This is the pin on which the stop lever of a robot's base swings, 16.5° to either side. The base offers a boss of ductile iron, 64 mm across and 50 mm deep, with a milled top face, 44 mm across, as datum. On that face lies the flange of a dry bush, 2 mm thick and 47 mm across; the bush has a 35 mm bore, is 39 mm outside and reaches 26 mm up. The lever's eye rests on the flange and is 28 mm thick. When the robot overruns, the lever pushes sideways with about 165 kN, centred 13 mm above the face. The lever must not lift off, and foundry dust should stay out of the bush. One goes into each of 300 robots a year.

A single overrun sets the size, so the pin is rough-turned from 42CrMo4 bar and then hardened and tempered, with shank and journal ground last.

The shank is 32 mm and goes 48 mm into the boss. It is 0.04 mm over its hole, so it stays put without a nut underneath. The journal above is 34.94 mm, which gives 0.06 mm of play in the bush, and the step between them stands on the base's face and sets the height.

A head of 44 × 4 mm covers the 39 mm bush against dust and keeps the lever down. It starts 30.5 mm above the face, 0.5 mm clear of flange and eye.

Shear is 165 kN / 804 mm² = 205 MPa. Bending at the shank's root is 165 kN × 13 mm / 3,217 mm³ = 670 MPa, which is over the 650 MPa that bar thick enough for the 44 mm head is sure to bear if it is hardened and tempered whole. Hardened and tempered after rough turning, at under 40 mm, shank and journal yield at 750 MPa or more. That is still close, so the pin must be checked after every full-speed overrun.

A sharp corner between shank and shoulder would be a notch just where this bending peaks, and a crack could start there. That corner therefore has a radius of 0.4 mm, which the 0.5 mm chamfer at the hole's mouth clears.

CAD program (FreeCAD, mm):

```python
"""Stop pivot."""

import math
import FreeCAD as App
import Part
from FreeCAD import Vector

LEVER_EYE_T = 28
LEVER_BUSH, PIVOT_SHANK, PIVOT_HEAD = (35, 39, 26, 47, 2), (32, 48), (44, 4)  # bore, outside, length, flange, wall; diameter and length

PIVOT_GRIP, PIVOT_PLAY, PIVOT_FLOAT = 0.04, 0.06, 0.5  # interference in the base, play in the bush, and play under the head
PIVOT_ROOT_R = 0.4  # between shank and shoulder, where bending peaks; it clears the 0.5 chamfer at the hole's mouth


def pivot_section():
    """Its shoulder stands on the base, and its head shuts the bush off from dust."""
    shank, journal, head, neck = (PIVOT_SHANK[0] + PIVOT_GRIP) / 2, (LEVER_BUSH[0] - PIVOT_PLAY) / 2, PIVOT_HEAD[0] / 2, LEVER_BUSH[4] + LEVER_EYE_T + PIVOT_FLOAT
    foot, top = -PIVOT_SHANK[1], neck + PIVOT_HEAD[1]
    r = PIVOT_ROOT_R
    root_start, root_end = Vector(shank, 0, -r), Vector(shank + r, 0, 0)
    root_middle = Vector(shank + r - r * math.sqrt(0.5), 0, -r + r * math.sqrt(0.5))

    lower = Part.makePolygon([Vector(0, 0, foot), Vector(shank - 1, 0, foot), Vector(shank, 0, foot + 3), root_start])
    root = Part.Arc(root_start, root_middle, root_end).toShape()
    upper = Part.makePolygon([
        root_end,
        Vector(journal, 0, 0),
        Vector(journal, 0, neck),
        Vector(head, 0, neck),
        Vector(head, 0, top - 1),
        Vector(head - 1, 0, top),
        Vector(0, 0, top),
        Vector(0, 0, foot),
    ])
    return Part.Face(Part.Wire(lower.Edges + [root] + upper.Edges))


section = pivot_section()

result = section.revolve(Vector(0, 0, 0), Vector(0, 0, 1), 360)
Part.show(result)
```
